Two sealed housings on a crawler's platform stand with their faces 82 mm apart, and a 3.5 mm cable and six thin motor wires must pass dry from one to the other. Each housing has a seat 12 mm in diameter and 5.5 mm deep, in line with the other, and an 8 mm passage behind it. The first 0.4 mm of each seat is a cone, 12.8 mm wide at the mouth, which lets an O-ring in uncut. The housings are screwed to common side plates, so their spacing varies a little from one crawler to the next. The joint sees 1 bar of water and must come apart for service. It carries no other load. Make 150 a year.

If the tube were fixed at both ends, it would fight the side plates over the housings' spacing. So it floats. It is 92 mm long in a room of 93 mm, which leaves 1 mm of play.

I start from drawn aluminium tube, 12 mm outside and 8 mm inside, which matches the passages. Each end is turned to 11.95 mm to slide into its seat. A groove 2 mm wide, its floor 1.15 mm from the seat's wall, takes an O-ring of 1.5 mm cord, squeezed by 23 %. The wall under the groove is still 0.85 mm.

The groove lies 1.2 to 3.2 mm from the tube's end. With all the play on one side, 4.5 mm of the other end is still in its seat, so the O-ring stays covered. Small chamfers lead the ends in.

The model, in build123d:

```python
"""Conduit."""

from build123d import *

RUNNING = 0.05  # off the shaft
CORD_DEPTH = 1.15
CORD_GROOVE = 2
BASE_PIVOT_X = -41
MID_PIVOT_X = 45
SLIDER_X = 2 * MID_PIVOT_X - BASE_PIVOT_X
SLIDE = 50
SIDE_FRONT = 158
UPPER_FRONT = SLIDER_X - SLIDE - 5
DUCT_D = 8
CONDUIT_D, CONDUIT_SEAT, CONDUIT_PLAY, CONDUIT_RING = 12, 5.5, 1, 2.2  # it floats between the housings, on an O-ring at each end


def outline(rows, corner=fillet):
    points = [row[:2] for row in rows]
    if sum(a[0] * b[1] - a[1] * b[0] for a, b in zip(points, points[1:] + points[:1])) < 0:
        points.reverse()
    with BuildSketch() as sketch:
        Polygon(*points, align=None)
        for x, y, size in (row for row in rows if len(row) > 2):
            corner(sketch.vertices().sort_by_distance((x, y, 0))[0], size)
    return sketch.sketch


def section(rows):
    return Plane.XZ * outline([(d / 2, *rest) for d, *rest in rows], chamfer)


def ring_groove(d, z):
    """Rows of an O-ring's groove in a spigot, in rising z."""
    low, high, root = z - CORD_GROOVE / 2, z + CORD_GROOVE / 2, d - 2 * CORD_DEPTH
    return [(d - RUNNING, low), (root, low), (root, high), (d - RUNNING, high)]


def turned(rows):
    with BuildPart() as piece:
        revolve(section(rows), Axis.Z)
    return piece.part


CONDUIT_L = SIDE_FRONT - UPPER_FRONT + 2 * CONDUIT_SEAT - CONDUIT_PLAY
CONDUIT_END = CONDUIT_SEAT + CONDUIT_PLAY

d = CONDUIT_D - RUNNING
end = [(DUCT_D, 0), (d, 0, 0.3), *ring_groove(CONDUIT_D, CONDUIT_RING), (d, CONDUIT_SEAT), (CONDUIT_D, CONDUIT_END)]

result = turned(end + [(size, CONDUIT_L - z, *edge) for size, z, *edge in reversed(end)])
```
